- Job: fixes an adjustable wall lamp to a round wall box. It lies on the wall, hidden under a cover of 130 mm inside diameter.
- Datum: the box's centre, with the wall as the back plane.
- Box screws: 8-32, on the vertical centreline, 70 or 89 mm apart depending on the box.
- Two M4 studs, 44.5 mm left and right of centre, stand square to the wall. Each pulls outward with 108 N.
- Two 7.1 mm feet press on the front, 53 mm above and below centre; the lower one with 217 N.
- A cord grip and three wire connectors pass through the middle and need a clear 40 mm circle.
- The plaster hole may be 110 mm across.
- Dry indoor air. 600 a year.

The middle must stay open and the loads sit far out, so the part is a ring: 124 mm outside, which overlaps a 110 mm plaster hole by 7 mm all round, and 76 mm inside. Both feet land wholly on it.

The box screws lie closer in than the ring's inner edge at the 70 mm spacing. Two ears 18 mm wide carry them, with 4.5 mm slots that run from one spacing to the other. The ears still leave 52 mm clear between them.

It is hidden, so galvanised steel sheet does, laser-cut with no tooling. At 3 mm the sheet gives an M4 thread about four turns, enough for 108 N, so the studs screw straight into it. The slots are wider than the sheet is thick, which suits the laser. The two small stud holes are drilled and tapped afterwards.

CAD program (FreeCAD, mm):

```python
"""Crossbar."""

import FreeCAD as App
import Part
from FreeCAD import Vector

M4 = 4
M4_CLEAR = 4.5
STUD_SPACING = 89
CROSSBAR_D, CROSSBAR_T, CROSSBAR_HOLE, EAR_W = 124, 3, 76, 18
BOX_HOLES = (70, 89)  # 8-32 holes of the 3 1/2 and 4 inch round wall boxes

travel = (BOX_HOLES[1] - BOX_HOLES[0]) / 2
slot_y = sum(BOX_HOLES) / 4
slot_centers = [(0, -slot_y), (0, slot_y)]


def make_slot(center, width):
    x, y = center
    r = width / 2
    y1, y2 = y - travel / 2, y + travel / 2
    a, b = Vector(x + r, y1, 0), Vector(x + r, y2, 0)
    c, d = Vector(x - r, y2, 0), Vector(x - r, y1, 0)
    wire = Part.Wire([
        Part.LineSegment(a, b).toShape(),
        Part.Arc(b, Vector(x, y2 + r, 0), c).toShape(),
        Part.LineSegment(c, d).toShape(),
        Part.Arc(d, Vector(x, y1 - r, 0), a).toShape(),
    ])
    return Part.Face(wire).extrude(Vector(0, 0, CROSSBAR_T))


ears = [make_slot(center, EAR_W) for center in slot_centers]
slots = [make_slot(center, M4_CLEAR) for center in slot_centers]
stud_holes = [
    Part.makeCylinder(M4 / 2, CROSSBAR_T, Vector(x, 0, 0))
    for x in (-STUD_SPACING / 2, STUD_SPACING / 2)
]

ring = Part.makeCylinder(CROSSBAR_D / 2, CROSSBAR_T).cut(
    Part.makeCylinder(CROSSBAR_HOLE / 2, CROSSBAR_T)
)
result = ring.multiFuse(ears).removeSplitter()
for tool in slots + stud_holes:
    result = result.cut(tool)

Part.show(result)
```
